Between the bottom cover and the gear deck of a small servo, 9.1 mm apart, sits a frame of 41 x 20 mm that must carry 2.5 W to the air, 2.1 of them from the motor. Taking the centre of its underside as datum, the 16 mm motor passes right through at y -10.7; a potentiometer 9.8 x 11 mm, with ears 16.4 mm across, hangs in it at y 10.7; four 1.6 mm screws pass at x ±7.5, y ±18; and a grommet neck 5.4 mm wide reaches 1.4 mm up into the +y wall. The bottom cover enters with a spigot of 18.44 x 39.44 mm, 0.8 high, the deck enters from above with lips 1.2 deep whose outer faces lie at x ±8.42 (y 5 to 13) and y 18.9, and 10,000 frames are made a year.

Heat decides the material. Paste in a 0.1 mm gap over 8 mm of the can has 0.0001 / (1.5 x 0.000405) = 0.16 K/W, so the motor's 2.1 W cost less than half a degree there, and aluminium then spreads it over the whole frame. Nylon would hold it at the motor. I mill the frame from 6061 bar.

The motor bore is 16.2 mm, with a 0.3 mm lead-in at the top, and leaves 1.9 mm of wall at each side. The bay for the potentiometer is 16.8 mm wide, which grips the deck's lips by 0.02 mm a side, and narrows to 10.4 mm at its ends, which at the +y end leaves metal round the 2 mm screw holes. A web of 1.3 mm parts it from the motor.

All inside corners of the bay have 2.2 mm radius, so a 4 mm cutter can go round them through the full depth. The 0.8 mm deep socket for the cover is cut from below, in a second set-up. Both outer rims have a 0.2 mm chamfer.

CAD program (CadQuery, mm):

```python
"""Middle case."""

import cadquery as cq

CASE_W, CASE_L, CASE_R = 20, 41, 1.5
SEAM_Z = 4.4  # bottom cover to middle case
MIDDLE_TOP = 13.5
SKIRT = 0.8  # wall round the bottom cover's spigot
EDGE = 0.2  # chamfer on the seams
MOUTH = 0.3  # lead-in of the motor bore
SCREW_X, SCREW_Y = 7.5, 18
SCREW_HOLE = 2
CORNERS = [(sx * SCREW_X, sy * SCREW_Y) for sx in (1, -1) for sy in (1, -1)]
SPIGOT_H = 0.8
BAY_W, BAY_Y0, BAY_Y1 = 16.8, -1.3, 18.9  # room for the potentiometer and its wires
BAY_NECK_W, BAY_WIDE_Y0, BAY_WIDE_Y1, BAY_R = 10.4, 2.6, 15.8, 2.2
MOTOR_BORE = 16.2  # heat paste fills the gap round the can
REBATE_H, REBATE_R = SPIGOT_H, 1.6  # the bottom cover's columns round the screws bear on its floor
AXIS_Y = 10.7
AT_MOTOR = (0, -AXIS_Y)
NECK_W = 5.4
NECK_H = 2.8


def panel(x0, x1, y0, y1, h, r=0):
    block = cq.Workplane("XY").center((x0 + x1) / 2, (y0 + y1) / 2).rect(x1 - x0, y1 - y0).extrude(h)
    return block.edges("|Z").fillet(r) if r else block


def outline(h, inset=0, r=CASE_R):
    return panel(inset - CASE_W / 2, CASE_W / 2 - inset, inset - CASE_L / 2, CASE_L / 2 - inset, h, r)


def bay(h):
    """The electronics bay of the middle case."""
    w, n = BAY_W / 2, BAY_NECK_W / 2
    return (
        panel(-w, w, BAY_WIDE_Y0, BAY_WIDE_Y1, h, BAY_R)
        .union(panel(-n, n, BAY_Y0, BAY_Y1, h, BAY_R))
        .edges("|Z")
        .filter(
            lambda e: abs(abs(e.Center().x) - n) < 0.01
            and BAY_WIDE_Y0 - 0.01 < e.Center().y < BAY_WIDE_Y1 + 0.01
        )
        .fillet(0.8)
    )


height = MIDDLE_TOP - SEAM_Z
motor_bore = cq.Workplane("XY").pushPoints([AT_MOTOR]).circle(MOTOR_BORE / 2).extrude(height)
screw_holes = cq.Workplane("XY").pushPoints(CORNERS).circle(SCREW_HOLE / 2).extrude(height)

case = outline(height).faces("<Z or >Z").edges().chamfer(EDGE)
case = case.cut(motor_bore).faces(">Z").edges(cq.selectors.RadiusNthSelector(-1)).chamfer(MOUTH)
case = (
    case.cut(bay(height))
    .cut(outline(REBATE_H, SKIRT, REBATE_R))
    .cut(panel(-NECK_W / 2, NECK_W / 2, BAY_Y1 - 1, CASE_L, NECK_H / 2))
    .cut(screw_holes)
)

result = case
```
